Around the sample point of a bench spectrophotometer we want a level worktop on which cuvettes stand and drops land, and whose rim glows from 3.4 mm high light strips let into the sides of the measuring head, 0.2 mm below flush. It lies on the floor of a round niche of 93 mm radius, whose corner is rounded to 1.25 mm, but in front the floor ends 69 mm from the niche's centre; the head comes up through it, 37 mm wide with round ends centred 53 mm behind and 49 mm ahead of that centre, and its 44 mm wide flange, 5 mm above the floor, must squeeze a 1.5 mm foam gasket by a third. Users wipe it with 70% ethanol and may press with 25 N; the yearly need is 3,000.

Light has to enter at the opening and leave at the rim, so the part is clear polycarbonate, moulded in a polished tool. Cut sheet would need its edges polished one by one.

The thickness is 4 mm. Under a flange at 5 mm that leaves 1 mm for the 1.5 mm gasket, which is the third asked for, and it covers the full height of the light strips.

A radius of 92.5 mm leaves 0.5 mm in the niche. The lower edge is bevelled by 0.8 mm, because a square one would ride up on the niche's rounded corner. The opening is 37.6 mm wide below, 0.3 mm clear of the head at each side, and tapers by 1.2° to leave the mould.

In front the shelf overhangs by 92.5 - 69 = 23.5 mm. Even held only 43.5 mm back, where the opening leaves it 119 mm wide, it sees 25 × 43.5/(119 × 4²/6) = 3.4 MPa, low for polycarbonate.

The model, in CadQuery:

```python
"""Shelf."""

from math import radians, tan
import cadquery as cq

DRAFT = 1.2
SHELF_R = 92.5
SHELF_Y = 108
SHELF_T = 4
SHELF_EDGE = 0.8
KEEL_W = 37
PLATE_REAR = -10
HEAD_Y = 65
ARM_L = 92

piece = (
    cq.Workplane("XZ")
    .moveTo(0, 0)
    .lineTo(SHELF_R - SHELF_EDGE, 0)
    .lineTo(SHELF_R, SHELF_EDGE)  # clear of the niche's cove
    .lineTo(SHELF_R - (SHELF_T - SHELF_EDGE) * tan(radians(DRAFT)), SHELF_T)
    .lineTo(0, SHELF_T)
    .close()
    .revolve(360, (0, 0, 0), (0, 1, 0))
    .faces(">Z")
    .edges()
    .fillet(SHELF_EDGE)
)

keel_w = KEEL_W + 0.6
keel = (
    cq.Workplane("XY")
    .center(0, HEAD_Y - SHELF_Y + (ARM_L + PLATE_REAR) / 2)
    .slot2D(ARM_L - PLATE_REAR + keel_w, keel_w, 90)
    .extrude(SHELF_T, taper=DRAFT)
)

result = piece.cut(keel)
```
